- Joins two hexagon shafts end to end in a slow lift drive, at 11 rpm.
- One shaft is 22.35 mm across flats, with 25 mm of hexagon up to a cam's hub. The other is 22.225 mm, hexagonal all along.
- The shaft ends stand 1.5 mm apart. The thinner shaft may lie up to 0.4° out of line. It can draw back 3 mm at most before its far end meets the next shaft.
- Torque: 225 N m at most, reversing.
- Room: 50 mm in diameter, and open along the thinner shaft.
- The coupling must not creep along the shafts.
- 800 a year.

One hexagon of 22.4 mm runs right through, so a single broach makes both sockets. It sits close on the thicker shaft, while the thinner one has 0.175 mm of play. Over 23.5 mm of engagement that allows 0.43° of tilt.

The coupling is 50 mm long: half for each shaft, which uses all the hexagon beside the cam. A 22.6 mm bore goes in first and guides the broach, leaving only the six corners to cut.

An outside of 40 mm leaves 7 mm of C45 beyond the hexagon's corners, where the torque tries to burst it, and keeps well inside the room. One M6 set screw, 12.5 mm from the end that goes against the cam's hub, presses on a flat of the thicker shaft and stops the creep. The thinner shaft has no screw, which would press it flat against the far side of the socket. That would take up its play and leave no tilt in the screw's plane, where 0.4° is needed, so the shaft would bend or the screw work loose. Free to slide, the thinner shaft draws back 3 mm at most and keeps at least 20.5 mm in its socket. The piece is turned from bar and blackened.

CAD program (CadQuery, mm):

```python
"""Coupling."""

import math
import cadquery as cq

LEAD = 0.5  # lead-in chamfer of bores and shaft ends
COUPLING_D = 40
COUPLING_L = 50
HEX_SOCKET = 22.4
HEX_PILOT = 22.6
COUPLING_SCREW_D = 6
COUPLING_SCREW_Z = 0.75 * COUPLING_L  # on the thicker shaft; the thinner one must stay free to tilt

blank = (
    cq.Workplane("XY")
    .circle(COUPLING_D / 2)
    .circle(HEX_PILOT / 2)
    .extrude(COUPLING_L)
    .edges("%CIRCLE")
    .chamfer(LEAD)
)

screw_hole = (
    cq.Workplane("XZ", origin=(0, COUPLING_D / 2, COUPLING_SCREW_Z))
    .circle(COUPLING_SCREW_D / 2)
    .extrude((COUPLING_D - HEX_SOCKET) / 2 + 1)
)

hex_socket = (
    cq.Workplane("XY")
    .polygon(6, HEX_SOCKET / math.cos(math.pi / 6))
    .extrude(2 * COUPLING_L, both=True)
)

result = blank.cut(screw_hole).cut(hex_socket)
```
